This part keeps a toothed belt from running off its pulley in a conveyor's drive. There are two pulleys with one at each side of both, so we need 8,000 a year.

All diameters are about the pulley's axis:

- The teeth are 43.4 mm across and 17 mm long. The belt is 15 mm wide, and its back runs at 47 mm.
- Beside the teeth the aluminium pulley has a round seat of 34 mm, which stands 1.8 mm beyond the teeth's end face.
- The drive's cover comes as close as 27 mm to the axis.

The pulleys turn at up to 100 rpm, two shifts a day, in a dry room. The only load is the belt's edge leaning lightly against the part, and it must not be cut or frayed there.

8,000 identical thin rings a year suit a press tool, so I blank them from 1 mm DC01 sheet and flare the rim in a second stroke.

The outside is about 49 mm. That stands 1 mm above the belt's back, so the belt can't climb over, and still clears the cover by more than 2 mm. The ring is flat to about 44.5 mm, just past the teeth, and lies against their whole end face. From there the rim leans 10 degrees away from the belt, so that a wandering edge meets a slope and not a sharp corner.

The 34.1 mm bore has 0.05 mm of play a side, enough to drop on by hand and stay centred. With the sheet 1 mm thick, 0.8 mm of the pulley's seat stands out beyond it, and this edge is staked over the ring. No screws or glue are needed. Tumbling takes off the burrs that would fray the belt, and zinc plating follows.

CAD program (build123d, mm):

```python
"""Pulley flange."""

from math import hypot, radians, tan
from build123d import *

FLANGE_D = 49
FLANGE_FLAT = 44.5
FLANGE_FLARE = 10
FLANGE_T = 1
FLANGE_SEAT = 34
FLANGE_BORE = FLANGE_SEAT + 0.1


def outline(points, radius=0.0):
    """A closed outline; radius rounds every corner, a point's third number only that corner."""
    clockwise = sum(a[0] * b[1] - a[1] * b[0] for a, b in zip(points, points[1:] + points[:1])) < 0
    with BuildSketch() as sketch:
        with BuildLine():
            Polyline([p[:2] for p in (points[::-1] if clockwise else points)], close=True)
        make_face()
        for r in sorted({p[2] if len(p) > 2 else radius for p in points} - {0}):
            spots = [p for p in points if (p[2] if len(p) > 2 else radius) == r]
            fillet([v for v in sketch.vertices() if any(hypot(v.X - p[0], v.Y - p[1]) < 0.001 for p in spots)], r)
    return sketch.sketch


def strip(points, thickness, radius):
    """The section of a bent sheet along its middle line, with that inside radius."""
    line = [Vector(p) for p in points]
    ways = [(b - a).normalized() for a, b in zip(line, line[1:])]
    left, right = [], []
    for p, a, b in zip(line, ways[:1] + ways, ways + ways[-1:]):
        out = (a + b).rotate(Axis.Z, 90) * (thickness / 2 / (1 + a.dot(b)))
        turn = a.cross(b).Z
        left.append(((p + out).X, (p + out).Y, radius + thickness * (turn < 0) if abs(turn) > 0.001 else 0))
        right.append(((p - out).X, (p - out).Y, radius + thickness * (turn > 0) if abs(turn) > 0.001 else 0))
    return outline(right + left[::-1])


def flange_line(inner, outer):
    """The middle of the flange's sheet between two diameters; its rim flares away from the belt."""
    return [(inner / 2, FLANGE_T / 2), (FLANGE_FLAT / 2, FLANGE_T / 2), (outer / 2, FLANGE_T / 2 + (outer - FLANGE_FLAT) / 2 * tan(radians(FLANGE_FLARE)))]


with BuildPart() as piece:
    revolve(Plane.XZ * strip(flange_line(FLANGE_BORE, FLANGE_D), FLANGE_T, FLANGE_T), Axis.Z)

result = piece.part
```
